A robot must turn 180° either way from its middle position, then meet a hard stop if the controller fails. The stop on the turning frame hangs from a pivot and meets a fixed post on the base.

- Datum: the pivot, a 12 mm dowel that points at the turning axis, 270 mm away.
- The part swings between two milled faces 28 mm apart. There is 20 mm of room above the pivot.
- Slanted walls catch it at 35° to either side. They end 50 mm below the pivot.
- Post: 30 mm wide, top 56 mm below the pivot. The post's foot lies 92 mm below and must be cleared.
- The drive alone can push with 73 kN. After a crash this part may be scrap; the castings may not.
- Oily dust. 400 a year.

A rigid stop would meet the post before half a turn. This one is pushed aside to 35° first, and with a 24 mm shank it blocks the post about 2° past 180°.

The shank ends 82 mm below the pivot. It overlaps the post by 26 mm when hanging and clears the post's foot by 10 mm. At 35° the wall backs the shank to 9 mm past the point where the post's edge meets it, so the blow pinches the pin and hardly bends it. The edge presses square to the slanted shank, with 73 / cos 35° = 89 kN from the drive alone. Even if the shank had to carry all of that in shear, it would bear 89,000 / 452 = 197 MPa. A real crash adds the arm's momentum. Unhardened C45 then crushes before the castings break.

The head is 27 mm wide, which leaves 0.5 mm to each milled face and 7.4 mm of steel beside the cross-hole. That hole is 12.2 mm, loose enough for the pin to fall back by its own weight. Turning from bar and one drilled hole make the whole piece.

The model, in CadQuery:

```python
"""Stop pin. Swings aside to either wall of its pocket, so that axis 1 has its whole turn; a crash crushes it"""

import cadquery as cq

LEAD_IN = 1
STOP_PIN_D = 24
STOP_PIN_ENDS = (-82, 14)
STOP_PIVOT = 12
STOP_HEAD = 27
STOP_SHOULDER = -12

pin = (
    cq.Workplane("XY", origin=(0, 0, STOP_PIN_ENDS[0]))
    .circle(STOP_PIN_D / 2)
    .extrude(STOP_SHOULDER - STOP_PIN_ENDS[0])
    .faces("<Z")
    .edges()
    .chamfer(LEAD_IN)
)

head = (
    cq.Workplane("XY", origin=(0, 0, STOP_SHOULDER))
    .circle(STOP_HEAD / 2)
    .extrude(STOP_PIN_ENDS[1] - STOP_SHOULDER)
    .faces("<Z or >Z")
    .edges()
    .chamfer(LEAD_IN)
)

pivot_hole = cq.Workplane("YZ").circle((STOP_PIVOT + 0.2) / 2).extrude(STOP_HEAD, both=True)

result = pin.union(head).cut(pivot_hole)
```
